- Closes the top of the mains terminal box on a laboratory pump's motor; 230 V inside.
- Box rim: 112 × 114 mm outside, corners of about 5 mm radius, walls 2.5 mm thick.
- In the box's corners, at ±52 and ±53 mm from the centre, are posts about 9 mm across with 2.3 mm pilot holes, 9 mm deep.
- No 1 mm wire may get in at the joint, and the lid mustn't slide about while it is being fixed.
- The motor's data label, up to 34 × 66 mm, goes on top.
- It must not feed a fire started by a fault inside. Warm motor, 40 °C room, occasional oil.
- An electrician opens it only for repairs.
- 2,000 a year.

Mains voltage below and a warm motor around it ask for an insulating, flame-retardant plastic, so the lid is injection-moulded in PC-ABS V0. It parts at its underside and needs no slides.

The plate is 3.5 mm thick and matches the box's rim, with a 2° draft and a 1 mm rounded top edge. Four lips below, 1.6 mm thick and 2 mm deep, drop inside the box's walls with about 0.3 mm of play. They locate the lid and put a step behind the joint, in the way of a wire. They stop 12 mm short of each corner, which clears the posts.

At the corners the top is sunk 1.7 mm, leaving 1.8 mm under the screw heads. A 2.9 × 9.5 mm tapping screw then has 7.7 mm in its post, and most of its head is out of the way. The holes are 3.2 mm.

A field of 35 × 67 mm, 0.3 mm deep, shows where the label goes and protects its edges. Its sides slope in to 34.9 × 66.9 mm at the floor, which leaves the largest label about 0.4 mm all round. A field of 34 × 66 mm would be too tight: its floor would be only 33.9 × 65.9 mm, and the label's edges would ride up.

The part in FreeCAD (millimetres):

```python
"""Terminal lid."""

from math import cos, radians, sin, tan

import FreeCAD as App
import Part
from FreeCAD import Vector

BOX = (110, 112, 56)
BOX_WALL = 2.5
BOX_DRAFT = 1
BOX_LID_T = 3.5
LID_SCREWS = [(u, v) for u in (-52, 52) for v in (-53, 53)]


def slope(angle):
    return tan(radians(angle))


def oblong(w, h, u, v, z, radius=0):
    """A rectangular wire about (u, v), with rounded corners if there is a radius."""
    if not radius:
        corners = [(-1, -1), (1, -1), (1, 1), (-1, 1), (-1, -1)]
        return Part.makePolygon([Vector(u + i * w / 2, v + j * h / 2, z) for i, j in corners])
    arcs = []
    for i, j, start in ((1, 1, 0), (-1, 1, 90), (-1, -1, 180), (1, -1, 270)):
        centre = Vector(u + i * (w / 2 - radius), v + j * (h / 2 - radius), z)
        arcs.append([
            centre + Vector(cos(radians(a)), sin(radians(a)), 0) * radius
            for a in (start, start + 45, start + 90)
        ])
    edges = []
    for n, arc in enumerate(arcs):
        edges.append(Part.Arc(*arc).toShape())
        edges.append(Part.LineSegment(arc[2], arcs[(n + 1) % 4][0]).toShape())
    return Part.Wire(edges)


def prism(w, h, u, v, z, length, draft, radius=0):
    """The oblong drawn off the plane at z; it narrows by the draft."""
    inset = abs(length) * slope(draft)
    near = oblong(w, h, u, v, z, radius)
    far = oblong(w - 2 * inset, h - 2 * inset, u, v, z + length, radius - inset if radius else 0)
    return Part.makeLoft([near, far], True, True)


BOX_FLARE = BOX[2] * slope(BOX_DRAFT)
LID_SINK = 1.7

length, width = BOX[0] + 2 * BOX_FLARE, BOX[1] + 2 * BOX_FLARE
lid = prism(length, width, 0, 0, 0, BOX_LID_T, 2, 4 + BOX_FLARE)
lid = lid.makeFillet(1, [e for e in lid.Edges if e.CenterOfMass.z > BOX_LID_T - 0.01])

cuts = [prism(14, 14, u * 1.06, v * 1.06, BOX_LID_T, -LID_SINK, 3, 3) for u, v in LID_SCREWS]
cuts.append(prism(35, 67, -14, 0, BOX_LID_T, -0.3, 10, 1))  # field for the motor's label, up to 34 x 66
cuts += [Part.makeCylinder(3.2 / 2, BOX_LID_T, Vector(u, v, 0)) for u, v in LID_SCREWS]
for tool in cuts:
    lid = lid.cut(tool)

lips = []
for s in (1, -1):  # lips that locate it
    lips.append(prism(length - 24, 1.6, 0, s * (width / 2 - BOX_WALL - 1.1), 0, -2, 2))
    lips.append(prism(1.6, width - 24, s * (length / 2 - BOX_WALL - 1.1), 0, 0, -2, 2))

result = lid.fuse(lips).removeSplitter()
Part.show(result)
```
